When the operator lets go of a hoist's hand chain, two pawls stop the brake's ratchet from turning back. Design the pawl; one pattern serves both places, 16,000 a year.

Take the ratchet's axis as datum. The pawl swings on an 8 mm pin 51 mm away, between a collar and a circlip 4.3 mm apart. The ratchet is 3.8 mm thick and, with new brake linings, starts level with the collar's face. By the time both linings are worn out, it has moved about 1.2 mm away from the circlip; the drive shaft's end play can take it 0.9 mm further. It has 26 teeth, 82 mm across the tips and 74 mm across the roots, with radial holding faces and a 0.8 mm radius at the roots. In lifting, the sloping tooth backs push the pawl aside.

A torsion spring round the pin returns it. The spring's hooked end, of 1 mm wire, bears on the pawl's outer edge about 16 mm from the pin's centre.

One pawl alone must hold 28 N m at proof load. The tooth force must never tend to throw it out. It works dry, among brake dust.

Where the nose bites decides whether the pawl stays in. It meets the tooth 35 degrees round from the line between the two axes. Its rounded corner leaves it bearing from 38.2 to 41 mm from the ratchet's axis, so the push centres on 39.6 mm. The tooth's push then passes 51 × cos 35° − 39.6 = 2.2 mm from the pin, on the side that draws the nose inward. Beyond about 39 degrees the same push would turn it out.

The nose is radial, so it lies flat on the tooth's face. One pawl takes 28 N m / 39.6 mm = 0.71 kN. On roughly 2.8 x 3.8 mm of contact that is about 67 MPa.

The hub is 18 mm across and clears the tooth tips by 1 mm. Its bore of 8.25 mm leaves it free on the pin. The back is a straight edge for the spring's hook.

A flat outline at this volume is blanked, here from 4 mm C45. Against the collar, that covers the ratchet's full thickness where it starts, and it leaves 0.3 mm of end play. With the pawl against the circlip, the linings worn out and the shaft's end play taken up away from the circlip, 3.8 − 1.2 − 0.9 − 0.3 = 1.4 mm still bears; the pressure is then about 180 MPa, still little for hardened C45. Corners are rounded to 0.8 mm, and the pawl is hardened to 45 HRC against the clicking teeth.

The part in CadQuery (millimetres):

```python
"""Pawl. The origin is the pin's centre, on the face toward the collar; the ratchet's axis is at x = -51, y = 0."""

from math import cos, radians, sin
import cadquery as cq

RATCHET_D = 82
RATCHET_ROOT = 74
PAWL_AT = 51
PAWL_T = 4
PAWL_HUB = 18
PAWL_PIN = 8
PAWL_BITE = -35
PAWL_BACK = [(-4, -18), (6, -6)]  # the edge that the spring hooks over


def polar(radius, angle, about=(0, 0)):
    return about[0] + radius * cos(radians(angle)), about[1] + radius * sin(radians(angle))


nose = [polar(r, PAWL_BITE, (-PAWL_AT, 0)) for r in (RATCHET_ROOT / 2, RATCHET_D / 2 + 1.5)]
blank = (
    cq.Workplane("XY")
    .polyline([*nose, *PAWL_BACK, (0, 0), (1 - PAWL_HUB / 2, 0), polar(11, 31, nose[0])])
    .close()
    .extrude(PAWL_T)
    .edges("|Z")
    .fillet(0.8)
)
hub = cq.Workplane("XY").circle(PAWL_HUB / 2).extrude(PAWL_T)
pawl = (
    blank.union(hub)
    .faces(">Z")
    .workplane(origin=(0, 0, 0))
    .hole(PAWL_PIN + 0.25)
)

result = pawl
```
